An acetal shaft end, 6.7 mm across, turns at up to 1,760 rpm in the ABS cover of a gear motor and needs a greased bearing there that also takes its downward thrust. From the plane on which the product stands, the cover has a hole of 8.9 mm up to 1.5 mm, then a pocket 10.6 mm across with two flats 9.6 apart up to the floor at 2.2, and the shaft's shoulder, 7.6 mm across, lies at 2.45. The load is about 13 N sideways at stall and 30 N downward when an axle is pushed in; with two in each product, 200,000 are needed a year.

Thrust sets the top. The flange ends at 2.3 mm, which gives the shoulder 0.15 mm of float and stands 0.1 mm proud of the cover's floor, so only nylon is rubbed. The shoulder bears between 6.9 and 7.6 mm, on 8 mm²: 30 N makes 3.8 MPa.

The flange is 0.8 mm thick and passes this load to the pocket's step. Two flats 9.4 mm apart keep the bush from turning. A third flat, on one round side, leaves 0.6 mm to the pocket's wall, so the moulding gate's stub can stay on.

The sleeve is 8.7 mm outside and 6.9 inside. Six ribs crush by 0.04 mm on each side and centre it. It stops 0.1 mm above the standing plane. The shaft's chamfered end leaves 1.8 mm of contact, so sideways the pressure is 13 / (6.7 x 1.8) = 1.1 MPa, light for greased PA6.

The part in CadQuery (millimetres):

```python
"""Lower bush."""

import cadquery as cq

GAP = 0.1
EDGE_BREAK = 0.2
END_FLOAT = 0.15  # at each end of a gear
JOURNAL_D = 6.7  # lower end
SHOULDER_Z = 2.45
JOURNAL_PLAY = 0.2
BUSH_FIT = 0.2
CRUSH_RIBS, CRUSH_RIB_R, CRUSH = 6, 0.5, 0.04
LOWER_BUSH_D, LOWER_BUSH_Z = 8.7, (GAP, SHOULDER_Z - END_FLOAT)
BUSH_FLANGE_D, BUSH_FLANGE_FLATS, BUSH_FLANGE_Z = 10.4, 9.4, 1.5


def level(z):
    return cq.Workplane("XY", origin=(0, 0, z))


def ribbed_sleeve(d, lead, tail):
    """Outside of a bush, with its crush ribs; the end at height lead goes in first and is chamfered."""
    height = tail - lead
    ribs = (
        level(lead)
        .polarArray((d + BUSH_FIT) / 2 + CRUSH - CRUSH_RIB_R, 180 / CRUSH_RIBS, 360, CRUSH_RIBS)
        .circle(CRUSH_RIB_R)
        .extrude(height)
    )
    lead_r = d / 2 - EDGE_BREAK
    cone = cq.Solid.makeCone(lead_r, lead_r + height, height, pnt=cq.Vector(0, 0, lead))
    return level(lead).circle(d / 2).extrude(height).union(ribs).intersect(cq.Workplane(obj=cone))


def bush_flange(z0, z1):
    # a third flat takes the gate, clear of the pocket's round end
    flats = (
        level(z0)
        .center(0, (BUSH_FLANGE_FLATS - BUSH_FLANGE_D) / 2)
        .rect(BUSH_FLANGE_FLATS, BUSH_FLANGE_D)
        .extrude(z1 - z0)
    )
    return level(z0).circle(BUSH_FLANGE_D / 2).extrude(z1 - z0).intersect(flats)


foot, top = LOWER_BUSH_Z
bore = level(foot).circle((JOURNAL_D + JOURNAL_PLAY) / 2).extrude(top - foot)

result = (
    ribbed_sleeve(LOWER_BUSH_D, foot, top)
    .union(bush_flange(BUSH_FLANGE_Z, top))
    .cut(bore)
)
```
